Four identical connectors join the hoses and valves of a router's vacuum system to its steel ducts. Measure from the face that is welded on.

- Two sit on a flat duct wall 102 wide, over a hole of 44.
- Two close the end of a tube, 90 outside and 80 inside, and must end flush with it.
- The other end takes a 50 mm vacuum hose or a valve's clamping collar of 50 bore. The collar covers the length from 10 to 50; nothing may stand beyond 50.
- A valve of 2.3 kg hangs from each of the two on the duct.
- Vacuum of 0.8 bar, airtight, with as wide a passage as the 50 mm end allows.
- 480 a year.

One shape can serve both places if its flange is 90 mm across: that is flush with the tube and still leaves 6 mm of flat on each side for a weld on the duct.

I turn flange and spigot in one piece from S235 hollow bar. A disc with a pipe welded in would save metal, but it adds a seam that can leak, 480 times a year. Hollow bar also saves most of the drilling.

The flange is 8 mm thick, stout enough to weld, and stops 2 mm short of the valve's collar. The spigot is 50 mm in diameter and ends at 50 mm. Its bore is 42 mm, which leaves a 4 mm wall for the clamp to close on. The last 3 mm taper to 47 mm, so a hose or a seal starts easily.

The model, in OpenSCAD:

```openscad
// Hose tail.

$fn = 96;

TUBE_D = 90;
TAIL_L = 50;
TAIL_FLANGE = 8;
HOSE_D = 50;

// A profile of (diameter, z) revolved about z.
module turned(profile) {
    rotate_extrude()
        polygon([for (p = profile) [p[0] / 2, p[1]]]);
}

turned([
    [HOSE_D - 8, 0],
    [TUBE_D, 0],
    [TUBE_D, TAIL_FLANGE],
    [HOSE_D, TAIL_FLANGE],
    [HOSE_D, TAIL_L - 3],
    [HOSE_D - 3, TAIL_L],
    [HOSE_D - 8, TAIL_L]
]);
```
